Under a cell sorter's plastic sorting block hangs a slide-in tube holder. We need the rails that carry it, one at each side: 400 pieces a year.

Measure from the block's underside and from the stream's vertical axis. The holder has a lip at each side, 3.8 mm thick, whose top runs 0.2 mm under the block. The lips' outer edges are 47 mm from the axis; the body below them is 41 mm. A 2.7 mm radius joins each lip's underside to the body, and the holder's rear edges have a 1.5 mm chamfer. The holder enters from the front and travels back to a stop 12 mm behind the axis. The block's front face is 25 mm before the axis and its sides are 55 mm out.

The block has M3 threads, 12 mm deep, at 51 mm to each side, 17 mm before and 4 mm behind the axis.

The loaded holder weighs about 0.25 kg, and a hand may lean on it with 30 N. Users slide it in without looking. Saline drips and ethanol wipes are normal.

Smooth dry sliding and ethanol wipes suit acetal. At 400 a year the rail is milled from bar in two set-ups, with no tool to pay for.

It is a bar 37 mm long, from the block's front to the stop, with an L-shaped section. A 5 mm ledge carries the holder's lip over 3.2 mm of its width. Above the ledge, a 4 mm high groove leaves 0.2 mm over the lip and 0.2 mm beside it. The ledge ends 2.8 mm from the holder's body, just clear of the radius under the lip, so only the lips rub.

Over the last 5 mm the groove's wall flares outward by 2 mm, which guides a holder pushed in off-centre. The holder's own chamfer leads it in when it comes a little high or low. Both ends are flared, and the two 3.4 mm screw holes lie 10.5 mm either side of the middle. The same piece, turned half round, therefore serves both sides. M3 x 16 screws leave 7 mm of thread in the block.

The model, in build123d:

```python
"""Holder rail, as it sits on the right: x from the stream's axis, z from the block's underside, y from the rail's middle, which lies 6.5 before the axis."""

from build123d import *

BLOCK_W = 55
BLOCK_FRONT = -25
CAVITY_BACK = 12
RAIL_X = BLOCK_W - 4
RAIL_SCREWS = (-17, 4)
HOLDER_W = 41
SUB = Mode.SUBTRACT
WAYS = {"+x": (1, 0, 0), "-x": (-1, 0, 0), "+y": (0, 1, 0), "-y": (0, -1, 0), "+z": (0, 0, 1), "-z": (0, 0, -1)}


def seats(way, level, spots=((0, 0),), about=(0, 0)):
    """Places on a face that looks along way; spots give the two other coordinates."""
    k = "xyz".index(way[1])
    points = [[u + about[0], v + about[1]] for u, v in spots]
    return [Plane((*p[:k], level, *p[k:]), (0, 1, 0) if k == 0 else (1, 0, 0), WAYS[way]).location for p in points]


def block(x0, x1, y0, y1, z0, z1, r=0, axis=Axis.Z, mode=Mode.ADD):
    solid = Solid.make_box(x1 - x0, y1 - y0, z1 - z0, Plane((x0, y0, z0)))
    add(solid.fillet(r, solid.edges().filter_by(axis)) if r else solid, mode=mode)


def bore(places, d, depth):
    with Locations(places):
        Cylinder(d / 2, depth, align=(Align.CENTER, Align.CENTER, Align.MAX), mode=SUB)


def outline(*corners):
    """A face from corners (u, v) or (u, v, radius)."""
    with BuildSketch() as sketch:
        Polygon(*[c[:2] for c in corners], align=None)
        for u, v, r in (c for c in corners if len(c) == 3):
            fillet(sketch.vertices().sort_by_distance((u, v, 0))[0], r)
    return sketch.face()


def prism(plane, face, length, mode=Mode.ADD):
    extrude(plane * face, length, dir=plane.z_dir, mode=mode)


def level(z):
    return Plane.XY.offset(z)


y, wall = (CAVITY_BACK - BLOCK_FRONT) / 2, HOLDER_W + 6.2
with BuildPart() as rail:
    block(HOLDER_W + 2.8, BLOCK_W, -y, y, -9, 0)
    prism(level(-4), outline((HOLDER_W, -y), (wall + 2, -y), (wall, 5 - y), (wall, y - 5), (wall + 2, y), (HOLDER_W, y)), 4, SUB)
    bore(seats("+z", 0, [(RAIL_X, v - BLOCK_FRONT - y) for v in RAIL_SCREWS]), 3.4, 9)

result = rail.part
```
